Neighbouring frame units of a drone are tied together at their side corners. Each corner ends in a flat stack of strut ends on an upright M8 bolt. Design the bracket that sits on the stack and reaches to its partner on the next unit.

Datum: the bolt's axis and the top of the stack. The partner's face lies in an upright plane 31.5 mm from the axis. A level M8 bolt joins the two, 36 mm above the stack. The upright bolt reaches 19 mm above the stack, and takes a lock nut 13 mm across flats; so does the level one.

A hard landing on one foot bends the bracket with an estimated 55 N·m. It must not yield. It stands in the rain. We use 360 a year.

The 55 N·m settles material and thickness. A plate 40 mm wide and 6 mm thick, in S355, yields at 355 × 40 × 6² / 6 = 85 N·m, and at 68 N·m through a bolt hole. In 5052, which also folds well, the full width would give only about 46 N·m.

So it is cut by laser from 6 mm S355, bent once to 90°, drilled in a jig and painted. That needs no tooling of its own but the drilling jig.

The inside radius is 14 mm. The base stays flat for 11.5 mm past the upright bolt, so the nut, 7.5 mm to its corners, seats clear of the bend. The raised leg's outer face lies in the partner's plane. With its hole 36 mm up, the level bolt's nut clears the end of the upright bolt by 9 mm. Both holes are 8.2 mm. The leg ends in a 20 mm radius, and the heel's corners are rounded by 16 mm.

The part in build123d (millimetres):

```python
"""Link ear."""

import math
from build123d import *

SPAN = 6000
POST_R = 1925
REACH = SPAN / 2 - POST_R  # half diagonal of a unit's top square
EAR_REACH = POST_R / 2 - REACH * math.cos(math.radians(30))  # side corner to the plane between two units
EYE_D = 8.2
EAR_W, EAR_HEEL = 40, 16
LINK_EAR = (6, 14, 16)  # thickness, inside radius, from the bend to the raised hole; it yields at 85 N m, or at 68 through a bolt hole, and a landing on one foot at 1 m/s asks up to 55


def polar(radius, angle, z=0.0):
    return Vector(radius * math.cos(math.radians(angle)), radius * math.sin(math.radians(angle)), z)


def ear_face(angle, t, radius, leg):
    """The outer face of an ear's raised leg: the origin on its hole, x up the leg, z away from it."""
    up, out = Vector(polar(1, angle).X, 0, polar(1, angle).Y), Vector(polar(1, angle).Y, 0, -polar(1, angle).X)
    return Plane(Vector(EAR_REACH - t - radius, 0, t + radius) + out * (t + radius) + up * leg, x_dir=up, z_dir=out)


def ear(angle, t, radius, leg):
    flat = EAR_REACH - t - radius
    with BuildPart() as part:
        with BuildSketch() as base:
            with Locations((-EAR_HEEL, 0)):
                Rectangle(EAR_HEEL + flat, EAR_W, align=(Align.MIN, Align.CENTER))
            fillet(base.vertices().group_by(Axis.X)[0], EAR_HEEL)
            Circle(EYE_D / 2, mode=Mode.SUBTRACT)
        extrude(amount=t)
        revolve(part.faces().sort_by(Axis.X)[-1], Axis((flat, 0, t + radius), (0, -1, 0)), angle)
        with BuildSketch(ear_face(angle, t, radius, leg)):
            Rectangle(leg, EAR_W, align=(Align.MAX, Align.CENTER))
            with BuildSketch(mode=Mode.PRIVATE) as end:
                Circle(EAR_W / 2)
                split(bisect_by=Plane.YZ)
            add(end.sketch)
            Circle(EYE_D / 2, mode=Mode.SUBTRACT)
        extrude(amount=-t)
    return part.part


result = ear(90, *LINK_EAR)
```
